This part carries a spinning lidar on the front of a drone's logger case. The lidar's angle must return after service: any joint may turn by 0.07 degrees either way at most.

Origin on the lidar's axis, y up, x to the right as seen from the front:

- Case behind: 90 mm square, M3 threads at (±39.5, ±39.5), 2 mm locating pins at (0, ±42.5) that stand out 3 mm.
- Lidar in front: 64 mm across, 430 g, 8 W of heat; four M3 threads on a 48 mm circle at 45 degrees, 2.02 mm locating holes at (±24, 0), 6 mm deep. Its lead leaves at the centre.
- Bridge in front, carrying another 0.3 kg: M3 threads at (±30, 39.5), pins at (±20, 39.5) that stand out 3 mm.

In each pair one pin is relieved, so hole distances may vary by 0.12 mm. A second lead, with a 6.5 mm plug, passes at (24, 26.5). 300 a year.

All three neighbours meet this part on flat, parallel faces, so a flat plate does the job. It is laser-cut from 4 mm aluminium 6061, which also leads the lidar's heat into the case. A laser doesn't cut holes fit for locating pins, so those are reamed in a jig afterwards.

The plate is 90 mm square, like the case. The lidar's two pins are pressed into 1.98 mm holes, and 4 mm of thickness grips the round one over two diameters. The pins of case and bridge slip into 2.02 mm holes and, at 3 mm, end inside the plate.

The bridge's screws come from behind, where the case lies, so their heads are countersunk. The other screws have 3.4 mm clear holes and leave the locating to the pins.

A 16 mm hole passes the lidar's lead, and a 7 mm hole the other lead with its plug.

The part in build123d (millimetres):

```python
"""Lidar plate."""

import math
from build123d import *

M3_CLEAR = 3.4
PRESS = 0.02  # interference of the pressed pins, and play of those that slip
CASE = 90
CASE_RIB = 5
PORT = 39.5
CAGE_T = 4
BRIDGE = (70, 66, 11)
BRIDGE_SCREW_X = 30
LIDAR_PCD = 48
NOSE_LEAD = (24, 26.5)
NOSE_WAY = 7
POD_DOWEL_D = 2
BRIDGE_DOWEL_X = 20
FOOT, HEAD = (Align.CENTER, Align.CENTER, Align.MIN), (Align.CENTER, Align.CENTER, Align.MAX)


def polar(r, angle, about=(0, 0)):
    return about[0] + r * math.cos(math.radians(angle)), about[1] + r * math.sin(math.radians(angle))


def square(x, y=None):
    return [(i * x, j * (y or x)) for i, j in ((1, 1), (-1, 1), (-1, -1), (1, -1))]


def circle_of(pcd):
    return [polar(pcd / 2, 45 + 90 * i) for i in range(4)]


BRIDGE_SCREWS = [(side * BRIDGE_SCREW_X, (CASE - BRIDGE[2]) / 2) for side in (-1, 1)]
DOWEL_TIGHT, DOWEL_SLIP = POD_DOWEL_D - PRESS, POD_DOWEL_D + PRESS
LIDAR_DOWELS = [(side * LIDAR_PCD / 2, 0) for side in (-1, 1)]
BRIDGE_DOWELS = [(side * BRIDGE_DOWEL_X, BRIDGE_SCREWS[0][1]) for side in (-1, 1)]
CASE_DOWELS = [(0, side * (CASE - CASE_RIB) / 2) for side in (-1, 1)]


def outline(points):
    """A polygon; a third number rounds that corner."""
    with BuildSketch(mode=Mode.PRIVATE) as sketch:
        with BuildLine():
            Polyline(*[p[:2] for p in points], close=True)
        make_face()
        for x, y, r in (p for p in points if len(p) == 3):
            fillet(sketch.vertices().sort_by_distance((x, y, 0))[0], r)
    face = sketch.sketch.face()
    return face if face.normal_at().Z > 0 else -face


def level(z):
    return Plane.XY.offset(z)


def drill(plane, spots, d, depth):
    """Holes into the plane; a negative depth goes the other way."""
    with Locations(plane), Locations(*spots):
        Cylinder(d / 2, abs(depth), align=HEAD if depth > 0 else FOOT, mode=Mode.SUBTRACT)


def lead_in(plane, spots, d, size=0.4, way=1):
    """A 45 degree chamfer at the mouth of holes."""
    with Locations(plane), Locations(*spots), Locations(Rot(0 if way > 0 else 180, 0, 0)):
        Cone(d / 2, d / 2 + size, size, align=HEAD, mode=Mode.SUBTRACT)


def sheet(shape, thickness, *holes):
    """A flat plate with groups of holes (spots, diameter)."""
    with BuildPart() as plate:
        extrude(shape, thickness)
        for spots, d in holes:
            drill(level(thickness), spots, d, thickness)
    return plate.part


with BuildPart() as plate:
    add(sheet(outline([(*p, 6) for p in square(CASE / 2)]), CAGE_T, (square(PORT) + circle_of(LIDAR_PCD), M3_CLEAR), (BRIDGE_SCREWS, 3.2), ([(0, 0)], 16), ([NOSE_LEAD], NOSE_WAY)))
    lead_in(level(0), BRIDGE_SCREWS, 3.2, 1.8, -1)  # for ISO 10642 M3
    drill(level(CAGE_T), LIDAR_DOWELS, DOWEL_TIGHT, CAGE_T)
    drill(level(CAGE_T), CASE_DOWELS + BRIDGE_DOWELS, DOWEL_SLIP, CAGE_T)

result = plate.part
```
